On the operator's side of a nanoimprint machine, a fixed panel covers the electrical bay and carries the controls.

Widths in mm are from the corner cover's edge on its left, heights from the floor.

- Room: 486 wide, up to the next door's edge. The doors beside it run from 85 to 2,080.
- Two frame posts stand 25 behind the skin's face. They have Ø6.6 holes at widths 17 and 469, heights 380, 1,130 and 1,780, for M5 screws put in from inside the machine.
- Panel PC, 7 kg: at 243 / 1,685. Its body needs a 200 × 300 opening, its four M5 screws are 250 × 480 apart.
- Main switch: at 154 / 1,237, with a 54 square body and four M4 screws on a 68 square.
- Emergency stop: at 364 / 1,237, for a 22.5 hole.
- No screws may show outside, apart from the controls. Wiped with isopropanol.
- Ten a year.

Screws from inside need something to hold on to behind the face. So the panel is a tray of 1.5 mm 304 sheet whose upright sides turn back in lips 20 wide. Six Ø6.4 holes in the lips take pressed-in M5 nuts, and the outside stays free of frame screws.

The sides are 25 deep, exactly the distance from the skin to the posts, so the lips bed on the posts and the face lines up with the doors. They also stiffen the thin sheet against a hand on the stop button.

The face is 478 × 1,995, with a gap of 4 to the cover and to the door. The main switch gets a 56 square opening, 1 clear of its body on each side.

That switch brings 400 V onto the panel. The six frame screws alone would leave it without earth as soon as it is taken off with the switch still wired. So a stainless M6 stud, 16 long, is welded to the back of the face at 259 / 1,237, midway between the main switch and the emergency stop. It takes a 6 mm² wire to the machine's earth terminal. The wiring's designer is asked for that wire, long enough to stay on until the switch is unwired.

All openings are laser cut in the flat sheet, so ten panels a year need no punch tools. The lips are folded first, then the sides, on a long brake with a gooseneck punch that reaches past the lips. The stud is welded on next, by capacitor discharge, which hardly marks the front of thin sheet. Polishing comes last and makes the face easy to wipe.

The model, in OpenSCAD:

```openscad
// Operator panel. The origin is its lower left corner, seen from outside: 4 from the corner cover's edge
// and 85 over the floor. y runs into the machine.

$fn = 96;

SKIRT = 85;
DOOR_TOP = 2080;
DOOR_H = DOOR_TOP - SKIRT;
CORNER = 176;
SKIN = 1.5;                                     // sheet
SEAM = 4;                                       // gap between panels
BEND = 4;                                       // inside radius of the folds on the long brake
STAND_OFF = 25;                                 // from the skin's face to the frame
PANEL_LIP = 20;
SEAMS = [660, 1495, 2330];                      // between electrical, film, press and handler bays
BAY_PANEL_W = SEAMS[0] - CORNER - 1.5 * SEAM;
PANEL_SCREW_IN = 13;
PANEL_SCREW_Z = [380, 1130, 1780];
BUTTON_HOLE = 22.5;
SCREEN_Z = 1685;
SCREEN_CUTOUT = [200, 300];
SCREEN_SCREWS = [250, 480];
SWITCH_Z = 1237;
ISOLATOR_U = 150;
STOP_U = 360;
ISOLATOR_SCREWS = 68;
EARTH_STUD = [6, 16];                           // M6, and its length behind the sheet
CLEAR = [[3, 3.4], [4, 4.5], [5, 5.5], [6, 6.6], [8, 9], [10, 11], [12, 13.5], [36, 37]];
CLINCH_HOLE = 6.4;
eps = 0.01;

function about(size, middle = 0) = [middle - size / 2, middle + size / 2];

function corners(u, v, at = [0, 0]) = [for (a = about(u, at[0]), b = about(v, at[1])) [a, b]];

function panel_screws(w) =
    [for (u = [PANEL_SCREW_IN, w - PANEL_SCREW_IN], z = PANEL_SCREW_Z) [u, z - SKIRT]];

// Rectangle with corner radius r, from its lower left corner.
module rounded(size, r) {
    hull()
        for (x = [r, size[0] - r], y = [r, size[1] - r])
            translate([x, y]) circle(r);
}

// Cuts an outline in x and z through the sheet between y = span[0] and y = span[1].
module cut_y(span) {
    translate([0, span[1] + eps, 0])
        rotate([90, 0, 0])
            linear_extrude(span[1] - span[0] + 2 * eps)
                children();
}

module pockets(span, size, places, r) {
    cut_y(span)
        for (p = places)
            translate(p - size / 2) rounded(size, r);
}

module holes(span, d, places) {
    cut_y(span)
        for (p = places)
            translate(p) circle(d = d);
}

// Skin, upright flanges and their return lips, seen from above.
module upright_section(w, depth, lip) {
    difference() {
        rounded([w, depth], BEND + SKIN);
        translate([SKIN, SKIN])
            rounded([w - 2 * SKIN, depth - 2 * SKIN], BEND);
        translate([lip, depth - SKIN - eps])
            square([w - 2 * lip, SKIN + 2 * eps]);
    }
}

// Skin with the top and bottom flanges, seen from the side.
module level_section(h, depth) {
    intersection() {
        square([depth, h]);
        difference() {
            rounded([2 * depth, h], BEND + SKIN);
            translate([SKIN, SKIN])
                rounded([2 * depth, h - 2 * SKIN], BEND);
        }
    }
}

// A panel with four flanges toward +y, from its lower left corner; the upright ones have a return lip.
module tray(w, h, depth, lip) {
    bend = BEND + SKIN;
    gap = SKIN + 0.2;

    translate([0, 0, bend])
        linear_extrude(h - 2 * bend)
            upright_section(w, depth, lip);
    translate([bend, 0, 0])
        rotate([90, 0, 90])
            linear_extrude(w - 2 * bend)
                level_section(h, depth);
    for (z = [0, h - SKIN])
        translate([gap, bend, z])
            cube([w - 2 * gap, depth - bend, SKIN]);
}

module fixed_panel(w) {
    difference() {
        tray(w, DOOR_H, STAND_OFF, PANEL_LIP);
        holes([STAND_OFF - SKIN, STAND_OFF], CLINCH_HOLE, panel_screws(w));
    }
}

// Welded to the back of the skin, for the panel's earth wire.
module earth_stud(place) {
    translate([place[0], SKIN - eps, place[1]])
        rotate([-90, 0, 0])
            cylinder(d = EARTH_STUD[0], h = EARTH_STUD[1] + eps);
}

screen = [BAY_PANEL_W / 2, SCREEN_Z - SKIRT];
isolator = [ISOLATOR_U, SWITCH_Z - SKIRT];
earth = [(ISOLATOR_U + STOP_U) / 2, SWITCH_Z - SKIRT];

difference() {
    union() {
        fixed_panel(BAY_PANEL_W);
        earth_stud(earth);
    }
    pockets([0, SKIN], SCREEN_CUTOUT, [screen], 3);
    holes([0, SKIN], lookup(5, CLEAR), corners(SCREEN_SCREWS[0], SCREEN_SCREWS[1], screen));
    pockets([0, SKIN], [56, 56], [isolator], 2);
    holes([0, SKIN], lookup(4, CLEAR), corners(ISOLATOR_SCREWS, ISOLATOR_SCREWS, isolator));
    holes([0, SKIN], BUTTON_HOLE, [[STOP_U, SWITCH_Z - SKIRT]]);  // IEC 60947-5-1, 22 mm
}
```
